A robot's arm slews on an upright 15 mm shaft. The part wanted is the foot of the pedestal round that shaft: it joins the pedestal to the frame and holds the lower bearing. Datum: the shaft's axis at the top of the frame, x forward.

- Frame: two cross members with flat tops 25 mm wide, centred at x = −35 and 104.5.
- Electronics deck: a 3 mm acrylic sheet, fitted later, that lies on the frame behind the pedestal and ends at x = −42, on the rear cross member.
- Lower bearing: a flange unit hung underneath, 42 mm fore and aft, with two M6 screws at 26.5 mm to each side. Its nuts are reached from below only.
- Pedestal wall: a sheet channel standing on top, 94 mm wide outside, from x = −25 to 47.
- Strut: 16 × 3 mm, standing fore and aft at x = 132, about 10 mm to one side.
- Load: 144 N·m from a stalled arm, shared by two bearings 117 mm apart.
- Quantity: one.

The stalled arm pushes the lower bearing sideways with 144 / 0.117 = 1,230 N. That force lies in the plane of the part, so a flat plate is the right form, cut by laser. The strut pushes with up to 144 / 0.157 = 920 N, 15 mm ahead of the front cross member; 3 mm of S235 sees about 150 MPa there.

The plate is 104 mm wide, which leaves 5 mm beside the channel for a fillet weld, and tapers forward to x = 145 under the strut. At the back it covers 18 mm of the rear cross member and stops 1 mm short of the deck. A bead along the back edge would lift the deck, so the plate is welded to this cross member along its two sides. Ahead of the shaft there is a window.

The shaft passes through a 22 mm hole with 3.5 mm to spare all round, so only the bearing guides it. The two M6 holes are threaded: the screws are driven tight from above and act as studs, and the nuts below need no second spanner. These holes are made after welding, guided from the upper bearing's bore, so that both bearings line up.

The model, in build123d:

```python
"""Pedestal base."""

from build123d import *

TUBE = 25
PLATE = 3
RAIL_TO = 785
CROSS_AT = (245, 633, RAIL_TO - TUBE / 2)
FLANGE_HOLES = 53
SLEW_AT = 668
PEDESTAL_W = 94
PEDESTAL_FRONT = 47
SLEW_COLLAR = 20
STRUT_W = 16
STRUT_FOOT = 132


def outline(points, radius=0):
    """A closed outline with rounded corners."""
    with BuildSketch() as sketch:
        with BuildLine():
            Polyline(*points, close=True)
        make_face()
        if radius:
            fillet(sketch.vertices(), radius)
    return facing_up(sketch.sketch)


def facing_up(sketch):
    face = sketch.face()
    return face if face.normal_at().Z > 0 else -face


def holes(points, d):
    """A sketch of round discs, to be cut as holes or added as bosses."""
    with BuildSketch() as sketch:
        with Locations(*points):
            Circle(d / 2)
    return sketch.sketch


LOWER_BEARING_HOLES = [(0, s * FLANGE_HOLES / 2) for s in (-1, 1)]

back, front, wide = CROSS_AT[1] - SLEW_AT - 6, STRUT_FOOT + STRUT_W / 2 + 5, PEDESTAL_W / 2 + 5
with BuildPart() as part:
    with BuildSketch():
        add(outline([(back, -wide), (PEDESTAL_FRONT + 6, -wide), (front, -20), (front, 24), (PEDESTAL_FRONT + 6, wide), (back, wide)], 4))
        Circle(SLEW_COLLAR / 2 + 1, mode=Mode.SUBTRACT)
        add(holes(LOWER_BEARING_HOLES, 6), mode=Mode.SUBTRACT)
        add(outline([(34, -36), (88, -26), (88, 26), (34, 36)], 8), mode=Mode.SUBTRACT)
    extrude(amount=PLATE)

result = part.part
```
